The lid of a vacuum robot's dust bin must shut airtight at 4 kPa of suction, yet lift off easily for emptying. Seen from above, with the robot's centre as datum, the bin's outline runs from x = 18 to an arc of 162.8 mm radius, between y = ±76, with 5 mm front corners. A latch recess cuts it back to x = 149 between y = ±19. The bin's wall is 1.6 mm thick, bevelled 0.5 mm at its inner top edge. Under the lid hangs a lip, 2 mm deep, whose outer side follows the outline 3.8 mm inside it; from x = 69 to 121 at y = -72 a filter's gasket replaces the lip. One seal per robot makes 20,000 a year.

The wall and the lip leave a channel 3.8 - 1.6 = 2.2 mm wide, and the seal should press sideways in it. Pressing down on the rim would push the lid up against its catches.

I cut a closed ring from foam sheet, 2 mm thick, the depth of the lip. Its inner edge follows the lip, 3.8 mm inside the bin's outline. Its outer edge is only 0.8 mm inside, so it overlaps the wall by 0.8 mm. The 3 mm wide section is squeezed to 2.2, about 27 %, wherever the lip backs it, including the latch recess.

The ring is glued under the lid, so it comes away with it and dust isn't left on a seal in the bin. The bevel on the wall guides the soft edge in. Being one piece, it has no joint to leak.

The part in CadQuery (millimetres):

```python
"""Lid seal."""

import cadquery as cq

BIN_TOP = 67.7
BIN_Y = 76
BIN_R = 162.8
BIN_NOSE = 18
BIN_WALL = 1.6
LIP_Z, SEAL_INSET = BIN_TOP - 2, BIN_WALL + 2.2  # the lid's lip and seal
LATCH_X = 149
LATCH_W = 38


def block(x0, x1, width, height, r):
    """A block from x0 to x1, centred on y, with rounded upright edges."""
    return (
        cq.Workplane("XY", origin=(x0, 0, 0))
        .box(x1 - x0, width, height, centered=(False, True, False))
        .edges("|Z")
        .fillet(r)
    )


def bin_plan(inset, height):
    """The bin's outline, moved in by the inset and extruded to the height."""
    disc = cq.Workplane("XY").circle(BIN_R - inset).extrude(height)
    latch = block(LATCH_X - inset, 175, LATCH_W + 2 * inset, height, 1 + inset)
    return (
        block(BIN_NOSE + inset, 170, 2 * (BIN_Y - inset), height, 5 - inset)
        .intersect(disc)
        .cut(latch)
    )


seal_height = BIN_TOP - LIP_Z
seal = bin_plan(BIN_WALL - 0.8, seal_height).cut(bin_plan(SEAL_INSET, seal_height))

result = seal
```
